- Carries one small drawer in a desk and roofs the drawer below. 480 a year, half for the left of the desk and half for the right.
- The bay is 240 mm wide. Its usable depth is 301 mm, from the front edge of the partition to the back sheet.
- On one side is the partition, with a housing 6.2 mm high and 3 mm deep that is open at the front.
- On the other is the desk's side board, which runs on forwards past the bay. Its housing has the same height and depth, but starts 4 mm behind the shelf's front edge and has a round end.
- The shelf goes in from the back, after the walls are glued.
- Load: 20 N in the drawer. The drawer below has 1.5 mm of headroom, part of which its own swelling takes up.

With so little headroom, the shelf has to stay flat through the year, so it is 6 mm plywood, routed and painted. Under 20 N spread over the 240 mm span it sags only about 0.1 mm, taking a stiffness of 6000 MPa.

It is 245.5 mm wide. That enters both housings and leaves 0.5 mm of play in all, so it slides in from behind without forcing the walls apart. Its 301 mm depth fills the bay.

One front corner is notched back 12 mm, level with the edge of the bay. There the shelf butts against the plain side board and enters the housing only behind its round end. The other front corner runs straight through the open housing. The piece is the same on both faces, so turned over it serves the other half of the desk.

The part in CadQuery (millimetres):

```python
"""Wide shelf."""

import cadquery as cq

CORNER = 3.5  # inside corners, a little over the 6 mm cutter
BOARD = 20
PLY = 6
OPENING = 465
GAP = 1
DRAWER_D = 415
FACE = OPENING - GAP
DESK_D, DESK_IN = DRAWER_D - BOARD, FACE - BOARD
GALLERY, GALLERY_END = 80, DESK_D - 14
PARTITION = 10
SHALLOW = 3
SHOULDER = 12
END_PLAY = 0.5
CUPBOARD, NARROW = 79, 105
WALL_X = CUPBOARD + PARTITION / 2
PARTITION_X = WALL_X + PARTITION + NARROW
WIDE = DESK_IN - PARTITION_X - PARTITION / 2
SMALL_D = GALLERY_END - GALLERY

# A routed recess: the cutter stands along the axis and leaves round corners.
recess = (
    cq.Workplane("XY", origin=(WIDE / 2, 0, 0))
    .box(WIDE / 2, 2 * SHOULDER, PLY, centered=(False, True, True))
    .edges("|Z")
    .fillet(CORNER)
)

shelf = (
    cq.Workplane("XY")
    .box(WIDE + 2 * SHALLOW - END_PLAY, SMALL_D, PLY, centered=(True, False, True))
    .cut(recess)
)

result = shelf
```
